A wire basket's floor and rims need a backbone, and this piece runs from front to back, once on each side. Take y from the slides' noses and z from their centre line.

Above it, 24 floor wires of 2.5 mm cross at 20 mm pitch from y 23, and two 4 mm end wires at y 8 and y 505. All have their undersides at z -4.25, and each must be welded to it. The top rim's underside is at z 83.5, centred at y -1 in front and y 514 behind. A 4 mm rim at z 39 is welded between, on the inside.

The floor wires' ends rest on carriers, so this piece hangs from them and must share a heavy pot's weight among them. Up to 22 kg (220 N) lies in the basket. Nothing may reach below z -12, where bottles stand. Chrome plated; 120,000 a year.

One long U serves as front upright, floor run and rear upright, so there are no joints at the corners. It is 5 mm S355 wire, bent in two places and cut square at the ends, which meet the top rim's underside in T-welds.

The floor run touches the undersides of all 26 cross wires. The model overlaps them by only 0.04 mm; resistance welding sinks them in by some tenths. At 5 mm it is 16 times as stiff as a 2.5 mm floor wire, since stiffness grows with the fourth power of the diameter. A pot that stands on a few wires therefore draws in their neighbours. Its underside is at z -9.2.

The bend radius is set by the end wires. On the centre line it is 7.5 mm, so the front bend ends at y 6.5 and the first end wire, at y 8, already lies on straight bar. The same holds at the back. Inside, the radius is 5 mm, once the wire's diameter.

The model, in FreeCAD:

```python
"""Upper side bar."""

import math

import FreeCAD as App
import Part
from FreeCAD import Vector

UPPER = 1
BASKET_YS = ((-5, 532), (-1, 514))
RIM_D = 5
RIM_Z = 86
SUPPORT_D = 5
SUPPORT_R = 7.5
FLOOR_Z = -4.25  # underside of the cross wires
SET_DOWN = 0.04  # overlap in the model; a real weld sinks in some tenths


def support_bar(tier):
    """A long U: front upright, run under the floor, rear upright."""
    (front, back), low, top = BASKET_YS[tier], FLOOR_Z - SUPPORT_D / 2 + SET_DOWN, RIM_Z - RIM_D / 2
    inset = SUPPORT_R * (1 - math.sqrt(0.5))

    p1 = Vector(0, front, top)
    p2 = Vector(0, front, low + SUPPORT_R)
    p3 = Vector(0, front + SUPPORT_R, low)
    p4 = Vector(0, back - SUPPORT_R, low)
    p5 = Vector(0, back, low + SUPPORT_R)
    p6 = Vector(0, back, top)
    front_mid = Vector(0, front + inset, low + inset)
    rear_mid = Vector(0, back - inset, low + inset)

    path = Part.Wire([
        Part.LineSegment(p1, p2).toShape(),
        Part.Arc(p2, front_mid, p3).toShape(),
        Part.LineSegment(p3, p4).toShape(),
        Part.Arc(p4, rear_mid, p5).toShape(),
        Part.LineSegment(p5, p6).toShape(),
    ])
    profile = Part.Wire([Part.makeCircle(SUPPORT_D / 2, p1, Vector(0, 0, 1))])
    return path.makePipeShell([profile], True, False)


result = support_bar(UPPER)
Part.show(result)
```
